Thirty of these separate the copper bars of a small commutator, so we use 360,000 a year. The bars leave parallel gaps 0.8 mm wide and 32 mm long. From the axis, a bar's body starts at radius 24.2 mm, with a narrower foot below it that phenolic must surround. The brush track is at radius 27.5 mm. Over the front 5 mm the bars rise to radius 30.5 mm, where the coil ends are fused in hot. Carbon brushes slide on the track at about 5 m/s and must never ride on the insulation, even after the copper has worn and been skimmed. Neighbouring bars differ by only 2 to 3 V. The strips stand in the mould with the bars, under pressure and heat.

The voltage is trivial. Heat decides: fusing the coil ends would char a plastic strip, and a strip that shrank would let the bars move. Mica keeps its thickness when hot and clamped. It comes as sheet, and one die stroke makes the outline, which suits 360,000 a year.

The strip is 0.8 mm thick and 32 mm long, to fill the gap from end to end. It starts at radius 24.2 mm, level with the bars' bodies, so the phenolic can flow between the feet below.

Under the track it stops at radius 26.7 mm. That is 0.8 mm below the copper, so the brush touches copper only and there is some depth for wear. Cutting it low from the start saves sawing the mica out later. Over the front 5 mm no brush runs, and there it rises to the full 30.5 mm to keep the hot coil ends apart.

CAD program (OpenSCAD, mm):

```openscad
// Commutator mica.

$fn = 96;

BAR_L = 32;
MICA_T = 0.8;
UNDERCUT = 0.8;
COMMUTATOR_D = 55;
BAR_ROOT = 24.2;
RISER_R = 30.5;
RISER_L = 5;

module mica_outline() {
    end = BAR_L / 2;
    top = COMMUTATOR_D / 2 - UNDERCUT;
    polygon([
        [BAR_ROOT, -end],
        [top, -end],
        [top, end - RISER_L],
        [RISER_R, end - RISER_L],
        [RISER_R, end],
        [BAR_ROOT, end]
    ]);
}

module mica() {
    rotate([90, 0, 0])
        linear_extrude(height = MICA_T, center = true)
            mica_outline();
}

mica();
```
